This part closes the front of a 750 W servo motor, carries its front bearing and bolts it to an 80 mm square machine face with a 70 h7 pilot 3 mm high and four M6 screws on a 90 mm circle. Measured rearward from the mounting face, a bearing 42 mm outside lies from -1.5 to 10.5 mm, clamped from behind by a retainer with three M3 screws on a 54.5 mm circle; a frame of 75 mm bore butts at 8.6 mm, drawn up by four M4 screws on an 82 mm circle, 14 degrees on from the M6, whose tips stop at 1.8 mm; and windings begin at 15.6 mm. The bearing brings 490 N across and 200 N rearward, a circlip and a tube up to 29 mm across must reach its inner ring from the front, the frame joint must be watertight; 20,000 a year.

At 20,000 a year, with ribs and bosses inside, this is a die casting in A380, turned on both sides where it locates.

The pilot, mounting face, bearing seat and a 74.96 mm spigot for the frame are all turned. The spigot carries a groove for a 1 mm O-ring, whose floor lies 0.75 mm from the frame's bore, so the ring is squeezed by a quarter. A 30 mm passage lets circlip and tube through and leaves a shoulder 6 mm wide in front of the bearing.

The bearing's boss ends at 10.3 mm, 0.2 mm short of the ring, so the retainer always clamps the ring and never the boss. The rearward thrust then goes into its three screws, in blind threads 6.5 mm deep.

Between boss and spigot the floor is 3.5 mm thick, stiffened by six ribs of 2.4 mm. The M4 screws engage 6.8 mm of aluminium, 1.7 times their diameter. The square's corners are cut to a 108 mm circle.

The part in build123d (millimetres):

```python
"""Flange."""

import math
from functools import cache
from build123d import *
from build123d.topology import topo_explore_connected_faces

SIDE = 80
LUG_WIDTH, LUG_R, RECESS_R = 52.6, 4, 5.5
FRAME_FRONT = 8.6
SCREW_PCD = 82
BODY_SCREW_ANGLE = 59
STOCK, LEAD_IN = 0.5, 0.4  # on machined faces of castings; chamfer of seats
SLIP = 0.04
CAST_DRAFT = 1.5
CORE_DRAFT = 3
TAP_DRILL = {2: 1.6, 3: 2.5, 4: 3.3, 5: 4.2}
PITCH = {2: 0.4, 3: 0.5, 4: 0.7, 5: 0.8}
GROOVE_WIDTH = 1.4
GROOVE_DEPTH = 0.75
GROOVE_FROM_JOINT = 1.3
SPIGOT_LEAD = (0.3, 0.4)
FLANGE_T, FLANGE_DIAGONAL, FLANGE_CORNER_R = 8, 108, 2
PILOT_D, PILOT_H = 70, 3
MOUNT_PCD, MOUNT_HOLE = 90, 6.6
SHAFT_PASSAGE, FLANGE_FLOOR, FLANGE_BOSS_D = 30, 0.5, 49  # the passage admits the circlip and the tube that backs the inner ring
SPIGOT_BORE, FLANGE_SPIGOT_REAR = 71.6, 14.8
FLANGE_GROOVE_AT = FRAME_FRONT + GROOVE_FROM_JOINT
RIB_T, FLANGE_RIB_REAR, FLANGE_RIB_FILLET = 2.4, 7.5, 0.8
FRONT_BEARING, FRONT_BEARING_AT = (20, 27, 27.6, 42, 12), -1.5  # bore, inner ring, outer ring, outside, width
RETAINER_AT = FRONT_BEARING_AT + FRONT_BEARING[4]
RETAINER_PCD = 54.5
RETAINER_ANGLE = 90
RETAINER_THREAD_DEPTH = 6.5
RETAINER_NIP = 0.2  # by which the boss stops short of the outer ring's face; ISO 492 lets the ring be 0.12 narrow
FLANGE_BOSS_REAR = RETAINER_AT - RETAINER_NIP
STATOR_D = 75
FORWARD = Rot(180, 0, 0)  # turns a piece's +z toward the shaft end


def tan(degrees):
    return math.tan(math.radians(degrees))


def polar(radius, angle):
    return radius * math.cos(math.radians(angle)), radius * math.sin(math.radians(angle))


def circle_of(diameter, count, start):
    return [polar(diameter / 2, start + 360 * k / count) for k in range(count)]


def at_depth(points, z):
    return [(x, y, z) for x, y in points]


BODY_SCREWS = circle_of(SCREW_PCD, 4, BODY_SCREW_ANGLE)
MOUNT_HOLES = circle_of(MOUNT_PCD, 4, 45)
RETAINER_SCREWS = circle_of(RETAINER_PCD, 3, RETAINER_ANGLE)


def outline(points, plane=Plane.XY):
    """A closed outline; a point's third number, if any, rounds that corner."""
    with BuildSketch(plane) as sketch:
        with BuildLine():
            Polyline(*(point[:2] for point in points), close=True)
        make_face()
        for x, y, radius in (point for point in points if len(point) == 3):
            fillet(sketch.vertices().sort_by_distance((x, y, 0))[0], radius)
    return sketch.sketch


def half_section(points):
    """A section of (r, z) points, to be revolved about z."""
    return outline(points, Plane.XZ)


def ring_section(bore, outside, front, rear):
    return half_section([(bore / 2, front), (outside / 2, front), (outside / 2, rear), (bore / 2, rear)])


def circles(points, diameter, z=0):
    with BuildSketch(Plane.XY.offset(z)) as sketch:
        with Locations(*points):
            Circle(diameter / 2)
    return sketch.sketch


def body_outline(z=0, side=SIDE):
    """Four flats, and four recesses that clear the heads of the mounting screws."""
    inset = (SIDE - side) / 2
    with BuildSketch(Plane.XY.offset(z)) as sketch:
        Rectangle(side, LUG_WIDTH - 2 * inset)
        Rectangle(LUG_WIDTH - 2 * inset, side)
        corners = sketch.vertices().group_by(SortBy.DISTANCE)
        fillet(corners[0], RECESS_R + inset)
        fillet(sketch.vertices().group_by(SortBy.DISTANCE)[-1], LUG_R - inset)
    return sketch.sketch


def ribs(inner, outer, count, start, z):
    with BuildSketch(Plane.XY.offset(z)) as sketch:
        with PolarLocations((inner + outer) / 2, count, start):
            Rectangle(outer - inner, RIB_T)
    return sketch.sketch


def roots(part, floor):
    """The inside corners of ribs, posts and bosses between a casting's hub and its wall, from its floor up."""
    between = [edge for edge in part.edges() if 20 < math.hypot((edge @ 0.5).X, (edge @ 0.5).Y) < 36.5 and (edge @ 0.5).Z > floor - 0.1]
    return [edge for edge in between if len(topo_explore_connected_faces(edge)) == 2 and edge.is_interior]


def tapped_hole(size, depth):
    """A blind thread along +z, with its tap drill three pitches deeper."""
    core, drilled = TAP_DRILL[size] / 2, depth + 3 * PITCH[size]
    with BuildPart() as hole:
        revolve(half_section([(0, 0), (size / 2, 0), (size / 2, depth), (core, depth), (core, drilled), (0, drilled + core * tan(20))]), Axis.Z)
    return hole.part


def flange_front_path():
    """The turned pilot and mounting face, from the axis outward."""
    pilot = PILOT_D / 2
    return [(0, -PILOT_H), (pilot - LEAD_IN, -PILOT_H), (pilot, LEAD_IN - PILOT_H), (pilot, 0), (FLANGE_DIAGONAL / 2 + 1, 0)]


def flange_spigot_path():
    spigot, (across, along) = (STATOR_D - SLIP) / 2, SPIGOT_LEAD
    return [(spigot - across, FLANGE_SPIGOT_REAR), (spigot, FLANGE_SPIGOT_REAR - along), (spigot, FRAME_FRONT), (FLANGE_DIAGONAL / 2 + 1, FRAME_FRONT)]


def flange_seat_path():
    seat = FRONT_BEARING[3] / 2
    return [(seat + LEAD_IN, FLANGE_BOSS_REAR), (seat, FLANGE_BOSS_REAR - LEAD_IN), (seat, FRONT_BEARING_AT), (SHAFT_PASSAGE / 2, FRONT_BEARING_AT),
            (SHAFT_PASSAGE / 2, -PILOT_H - 1)]


@cache
def flange_casting():
    front = -PILOT_H - STOCK
    boss, boss_rear, spigot_rear = FLANGE_BOSS_D / 2, FLANGE_BOSS_REAR + STOCK, FLANGE_SPIGOT_REAR + STOCK
    seat, room = FRONT_BEARING[3] / 2 - STOCK / 2, SPIGOT_BORE / 2
    with BuildPart() as casting:
        with BuildSketch(Plane.XY.offset(FLANGE_T)):
            Rectangle(SIDE, SIDE)
            Circle(FLANGE_DIAGONAL / 2, mode=Mode.INTERSECT)
            fillet(vertices(), FLANGE_CORNER_R)
        extrude(amount=-FLANGE_T - STOCK, taper=CAST_DRAFT)
        extrude(body_outline(FLANGE_T), FRAME_FRONT + STOCK - FLANGE_T)  # the frame's land
        extrude(circles([(0, 0)], PILOT_D + 2.5 * STOCK), front, taper=CAST_DRAFT)
        extrude(circles([(0, 0)], STATOR_D + 2.5 * STOCK, FLANGE_T), spigot_rear - FLANGE_T, taper=CAST_DRAFT)
        revolve(half_section([(0, FLANGE_FLOOR), (room - 0.7, FLANGE_FLOOR, 3.5), (room, spigot_rear), (0, spigot_rear)]),
                Axis.Z, mode=Mode.SUBTRACT)
        revolve(half_section([(0, 0), (boss + 1.5, 0), (boss + 0.5, FLANGE_FLOOR + 1), (boss, boss_rear), (0, boss_rear)]), Axis.Z)
        extrude(circles(RETAINER_SCREWS, 9.4), boss_rear, taper=CORE_DRAFT)
        extrude(ribs(boss - 1, room + 1, 6, RETAINER_ANGLE + 30, 0), FLANGE_RIB_REAR, taper=CORE_DRAFT)
        revolve(half_section([(0, FRONT_BEARING_AT + STOCK), (seat - 0.6, FRONT_BEARING_AT + STOCK, 1), (seat, boss_rear), (0, boss_rear)]), Axis.Z, mode=Mode.SUBTRACT)
        extrude(circles(MOUNT_HOLES, MOUNT_HOLE - 0.3, FLANGE_T), -FLANGE_T - STOCK, taper=CORE_DRAFT, mode=Mode.SUBTRACT)
        fillet(roots(casting.part, FLANGE_FLOOR), FLANGE_RIB_FILLET)
    return casting.part


outside, beyond = FLANGE_DIAGONAL / 2 + 1, FLANGE_SPIGOT_REAR + 2
with BuildPart() as flange:
    add(flange_casting())
    revolve(half_section([*flange_front_path(), (outside, -PILOT_H - 2), (0, -PILOT_H - 2)]), Axis.Z, mode=Mode.SUBTRACT)
    revolve(half_section([(0, FLANGE_SPIGOT_REAR), *flange_spigot_path(), (outside, beyond), (0, beyond)]), Axis.Z, mode=Mode.SUBTRACT)
    revolve(half_section([(0, beyond), (SPIGOT_BORE / 2 - 2, beyond), (SPIGOT_BORE / 2 - 2, FLANGE_BOSS_REAR), *flange_seat_path(), (0, -PILOT_H - 1)]),
            Axis.Z, mode=Mode.SUBTRACT)
    revolve(ring_section(STATOR_D - 2 * GROOVE_DEPTH, SIDE, FLANGE_GROOVE_AT, FLANGE_GROOVE_AT + GROOVE_WIDTH), Axis.Z, mode=Mode.SUBTRACT)
    extrude(circles(MOUNT_HOLES, MOUNT_HOLE), FRAME_FRONT, mode=Mode.SUBTRACT)
    extrude(circles(BODY_SCREWS, 4), FRAME_FRONT, mode=Mode.SUBTRACT)
    with Locations(*[Pos(p) * FORWARD for p in at_depth(RETAINER_SCREWS, FLANGE_BOSS_REAR)]):
        add(tapped_hole(3, RETAINER_THREAD_DEPTH), mode=Mode.SUBTRACT)

result = flange.part
```
